A long panel covers the right side of a toy's sloping spine and bears one end of the cockpit lid's hinge.

- Datum: the middle of a cross axle (4.8 mm over the tips, arms 1.8 mm). Its rear half, 7.8 mm long, enters the panel's front end, and its front half carries a small tip panel.
- The spine's side lies 5.9 mm inboard and, beside the hinge, ends 6.3 mm up.
- Two cross pins of the same section stand out from the spine by 6.4 mm, at 25.2 and 41.2 mm back and 2.6 mm up.
- The hinge pin, 4.8 mm with ribs of 5.1 mm, lies 12.7 mm back and 12.6 mm up. Its shoulder ends 10.1 mm inboard, and its lips catch behind an edge 3.7 mm inboard.
- Friction here must hold 0.002 N m of lid weight.
- Cover at least 80 mm of spine. A finger may load the free end with 3 N.
- 20,000 a year; the left side mirrors it.

The panel is a 1.5 mm ABS skin, 91 mm long and narrowing toward the rear. A crease parts a flat face from a curved upper side.

Two posts underneath take the cross pins. They stand 16 mm apart, so the panel can't turn. The hinge eye is sunk in a round well, deep enough to reach the pin while the outside stays flush. Its hole has no draft: a tapered hole would touch the pin's ribs at one end only, and the lid needs steady friction. The front end has a cross socket 8 mm deep.

Beyond the last post 46 mm of skin stands free. There 3 N makes 138 N mm, and a flat strip 14.4 mm wide sees 26 MPa, below the yield of ABS. This is the panel's weak place, and a hard push will bend it.

Posts and hinge eye open along the mould's pull, so only the front socket needs a slide.

The model, in build123d:

```python
"""Flank right. The origin is the middle of the front axle, 0.2 mm ahead of the panel's front end.

X runs back along the spine and Z outward. Up is -Y, since the left panel is drawn and then mirrored."""

from functools import cache
from math import radians, tan
from build123d import *

M = 8
THICK, WIDE = 7.8, 7.4  # a beam along its holes, and across them
FACE, END = THICK / 2, WIDE / 2
HOLE = 4.9
RECESS = 6.1
SEAT = 3.1  # from the middle of a hole to the floor of its counterbore
SPACER = 3
PIN_AXLE = 6.3
AXLE, ARM, GRIP = 4.8, 1.8, 0.1  # over the tips, arm, and how tight a cross hole is
WALL, MARK = 1.5, 0.4  # skin of the panels, and the depth of its dimples and seams
DRAFT = 0.7  # on posts, lugs and cores
SLOPE = tan(radians(DRAFT))
HINGE = (-4.5, 42)  # cockpit lid's hinge, as (u, w): along the spine, and square to it
ROLL = 4.1
ROLL_DEEP = 3.4
JOINT = 0.2  # a root stands back so far, where two panels meet
FLANK_FORM, FLANK_ROOT, FLANK_STEP = (26, -4.3, 6, 0, 1.9), (-17.2, 29.4, 5.9), 21  # its root as (u, w, height over the spine's beams)
FLANK_WELLS = [(HINGE[0] - FLANK_ROOT[0], HINGE[1] - FLANK_ROOT[1], SPACER - FLANK_ROOT[2], 3.9, THICK)]
FLANK_PINS = [(u, 4 * M) for u in (8, 24)]


@cache
def turned(*profile):
    """A solid of revolution about Z, from (radius, z) corners."""
    with BuildPart() as solid:
        with BuildSketch(Plane.XZ):
            Polygon(*profile, align=None)
        revolve(axis=Axis.Z)
    return solid.part


def cone(radius, start, end):
    """A round post or core pin that has this radius at start and tapers toward end."""
    return turned((0, start), (radius, start), (radius - abs(end - start) * SLOPE, end), (0, end))


def drafted(outline, high, angle=DRAFT):
    """An outline raised from z = 0; its sides lean in by the angle."""
    with BuildPart() as solid:
        extrude(outline, high, dir=(0, 0, 1))
        draft([face for face in solid.faces() if abs(face.normal_at().Z) < 0.5], Plane.XY, angle)
    return solid.part


def pin_hole(slope=SLOPE):
    """The system's pin hole, counterbored at both ends."""
    half = [(HOLE / 2 + SEAT * slope, SEAT), (RECESS / 2 - 0.02, SEAT), (RECESS / 2, FACE + 0.1), (0, FACE + 0.1)]
    return turned(*[(r, -z) for r, z in half[::-1]], (HOLE / 2, 0), *half)


def cross(ease=0):
    """The section of a cross axle, eased all round."""
    with BuildSketch() as section:
        Rectangle(AXLE + ease, ARM + ease)
        Rectangle(ARM + ease, AXLE + ease)
    return section.sketch


@cache
def cross_socket(deep, reach=0.2, beyond=0):
    """A cross hole from z = 0 downward that one core forms; it grips at the depth deep, and may be cored out beyond."""
    return drafted(cross(-GRIP - 0.02 - 2 * beyond * SLOPE), deep + beyond + reach, -DRAFT).moved(Pos(0, 0, -deep - beyond))


@cache
def lug(span, back, front, top):
    """A round-bottomed lug for holes along Y, from x = 0 to span; it reaches up to top."""
    with BuildSketch() as foot:
        with Locations((span / 2, (back + front) / 2)):
            Rectangle(span + WIDE - 2 * END * SLOPE, front - back - 2 * END * SLOPE)
    with BuildPart() as block:
        with Locations((0, 0, -END)):
            add(drafted(foot.sketch, END + top, -DRAFT))
        fillet(block.edges().filter_by(Axis.Y).group_by(Axis.Z)[0], END - 0.2)
    return block.part


@cache
def crown(form, depth=0):
    """All that lies under a panel's outer face, or under a face so far below it."""
    radius, crest, top, turn, flat = form
    with BuildPart() as under:
        with BuildSketch(Plane.XZ if turn else Plane.YZ):
            with Locations((crest, top - radius)):
                Circle(radius - depth)
                Rectangle(500, 200, align=(Align.CENTER, Align.MAX))
            if flat:  # it meets the curve in a crease
                with Locations((crest, top - flat - depth)):
                    Rectangle(2 * radius, radius, align=(Align.CENTER, Align.MIN), mode=Mode.SUBTRACT)
        extrude(amount=220, both=True)
    return under.part


def height(form):
    return form[2] - form[4]


def prism(outline):
    with BuildPart() as solid:
        with BuildSketch():
            Polygon(*outline, align=None)
        extrude(amount=60, both=True)
    return solid.part


def roll(form, start, end):
    """The rolled edge on a panel's straight side."""
    with BuildPart() as edge:
        with BuildSketch(Plane.YZ.offset(start)):
            with Locations((0, height(form) - ROLL)):
                Circle(ROLL)
                Circle(ROLL - WALL, mode=Mode.SUBTRACT)
            with Locations((0, height(form) - ROLL_DEEP)):
                Rectangle(M, M, align=(Align.MAX, Align.MIN), mode=Mode.INTERSECT)
        extrude(amount=end - start)
    return edge.part


def over_roll(form, start, end, depth):
    """The corner that lies over a face so far inside a rolled edge."""
    with BuildPart() as corner:
        with BuildSketch(Plane.YZ.offset(start)):
            with Locations((-0.5, height(form) - ROLL_DEEP + 0.2)):
                Rectangle(4 * M, 4 * M, align=(Align.MAX, Align.MIN))
            with Locations((0, height(form) - ROLL)):
                Circle(ROLL - depth, mode=Mode.SUBTRACT)
        extrude(amount=end - start)
    return corner.part


def under(form, *solids, rolls=()):
    """Posts and lugs, ended inside a panel's skin."""
    with BuildPart() as ended:
        add(list(solids))
        add(crown(form, 0.5), mode=Mode.INTERSECT)
        for start, end in rolls:
            add(over_roll(form, start, end, 0.6), mode=Mode.SUBTRACT)
    return ended.part


def notch(well, top):
    """The gap round the outer half of an eye whose well breaks through the panel's edge, up to top."""
    x, y, _, radius, _ = well
    with BuildPart() as gap:
        with BuildSketch(Plane.XY.offset(top)):
            with Locations((x, y)):
                Circle(radius + 0.25)
                Rectangle(WIDE + 0.6, M, align=(Align.CENTER, Align.MIN))
                Rectangle(3 * M, 3 * M, align=(Align.CENTER, Align.MIN), mode=Mode.INTERSECT)
        extrude(amount=-3 * M)
    return gap.part


def axle_post(x, y, z):
    """A post under a panel, from z upward, whose cross hole takes an axle pin."""
    with BuildPart() as post:
        add(cone(END + 0.2, 2 * M, 0.1))
        with Locations(Pos(0, 0, 0.1) * Rot(180, 0, 0)):
            add(cross_socket(PIN_AXLE), mode=Mode.SUBTRACT)
    return post.part.moved(Pos(x, y, z))


def panel(form, outline, wells=(), dimples=(), slope=SLOPE, grooves=(), dimple=2.1, rolls=(), notched=False):
    """A curved skin with its rolled edges (from, to), dimples and grooves (x, y, long, wide), and with eyes that lie sunk in wells."""
    with BuildPart() as skin:
        add(prism(outline))
        add(crown(form), mode=Mode.INTERSECT)
        add(crown(form, WALL), mode=Mode.SUBTRACT)
        for start, end in rolls:
            add(roll(form, start, end))
        for x, y, floor, radius, deep in wells:
            with BuildPart(mode=Mode.PRIVATE) as cup:
                add(under(form, cone(radius + 1.4, floor + 20, floor - 1.3).moved(Pos(x, y))))
                add(prism(outline), mode=Mode.INTERSECT)
            add(cup.part)
            if notched:
                add(notch((x, y, floor, radius, deep), M), mode=Mode.SUBTRACT)
            with Locations((x, y)):
                add(cone(radius + 0.2, floor + 20, floor), mode=Mode.SUBTRACT)
                add(cone(END, floor, floor - deep))
            with Locations((x, y, floor - FACE)):
                add(pin_hole(slope), mode=Mode.SUBTRACT)
        if dimples or grooves:
            with BuildPart(mode=Mode.PRIVATE) as marks:
                for x, y in dimples:
                    with Locations((x, y)):
                        Cylinder(dimple, 80)
                for x, y, long, wide in grooves:
                    with Locations((x, y)):
                        Box(long, wide, 80)
                add(crown(form, MARK), mode=Mode.SUBTRACT)
            add(marks.part, mode=Mode.SUBTRACT)
    return skin.part


def facing(point, way):
    """The place of a hole whose mouth looks along way."""
    return Location(Plane(point, (0, 0, 1), way))


def flank_posts():
    return [(u - FLANK_ROOT[0], w - FLANK_ROOT[1], 0.1 - FLANK_ROOT[2]) for u, w in FLANK_PINS]


@cache
def make_flank_left():
    """The long orange panel; X runs up the spine from the axle hole in its root, which carries the flank's tip."""
    outline = [(JOINT, 0), (FLANK_STEP, 0), (FLANK_STEP, -FACE), (73, -4.4), (89, -4.4), (91, -1.4), (85, 4.8), (9, 15.2), (JOINT, 15.6)]
    rolls = [(JOINT, FLANK_STEP)]
    with BuildPart() as flank:
        add(panel(FLANK_FORM, outline, FLANK_WELLS, [(14, 1)], 0, rolls=rolls))  # the hinge's hole grips its pin, and has no draft
        add(under(FLANK_FORM, lug(0, -9.4, -0.3, M).moved(Rot(0, 0, 90)), *[axle_post(*post) for post in flank_posts()], rolls=rolls))
        with Locations(facing((JOINT, 0, 0), (-1, 0, 0))):
            add(cross_socket(M), mode=Mode.SUBTRACT)
    return flank.part


piece = make_flank_left()

with BuildPart() as mirrored:
    add(piece)
    mirror(about=Plane.XZ, mode=Mode.REPLACE)

result = mirrored.part
```
